A jaw's hardened rail, 4.47 mm wide, needs a rolling support at its front, on a fixed 3 mm m6 shaft whose centre lies 2.25 mm from the rail's face. Along the shaft, measured from the gripper's middle plane, a 2 mm thick lever ends at 1 mm, the rail runs from 4.5 to 9 mm and a ground wall stands at 9 mm; the lever turns on the same shaft and must stay within 0.1 mm of the middle. The rail moves 4 mm to and fro at 100 mm/s, greased, and presses with up to 120 N; 4,000 pieces are needed a year.

With the shaft and the rail's face fixed, the outside is 4.5 mm and the wall about 0.7 mm, too thin for a needle bearing. So it is a plain ring in 100Cr6, turned with stock all over, then hardened and ground. The 3.03 mm bore runs on the greased shaft.

The rail touches only the outer half, but the ring is 7.9 mm long and fills the space between lever and wall with 0.05 mm at each end. One on each side thus keeps the lever in the middle plane without washers, and the long bore resists tipping under the off-centre load.

The outer chamfer leaves 4.2 mm of the rail's width in contact. At 120 N the line contact there reaches about 680 MPa, which hardened bearing steel carries easily. Small chamfers outside and in the bore help it onto the shaft.

CAD program (OpenSCAD, mm):

```openscad
// Roller. z runs along the shaft from the end beside the lever, which lies 1.05 mm from the gripper's middle plane.

$fn = 96;

LEAD_IN = 0.3;
EDGE_BREAK = 0.2;
RUN = 0.03;  // play between ground faces that run on each other
SHAFT_D = 3;
CHANNEL_HIGH = 9;
LEVER_T = 2;
RUNNING_BORE = SHAFT_D + RUN;
ROLLER_D = 4.5;
END_PLAY = 0.05;
ROLLER_L = CHANNEL_HIGH - LEVER_T / 2 - 2 * END_PLAY;

module roller(d, bore, length, outer_chamfer, inner_chamfer) {
    rotate_extrude()
        polygon([
            [bore / 2 + inner_chamfer, 0],
            [d / 2 - outer_chamfer, 0],
            [d / 2, outer_chamfer],
            [d / 2, length - outer_chamfer],
            [d / 2 - outer_chamfer, length],
            [bore / 2 + inner_chamfer, length],
            [bore / 2, length - inner_chamfer],
            [bore / 2, inner_chamfer]
        ]);
}

roller(
    d = ROLLER_D,
    bore = RUNNING_BORE,
    length = ROLLER_L,
    outer_chamfer = EDGE_BREAK,
    inner_chamfer = LEAD_IN
);
```
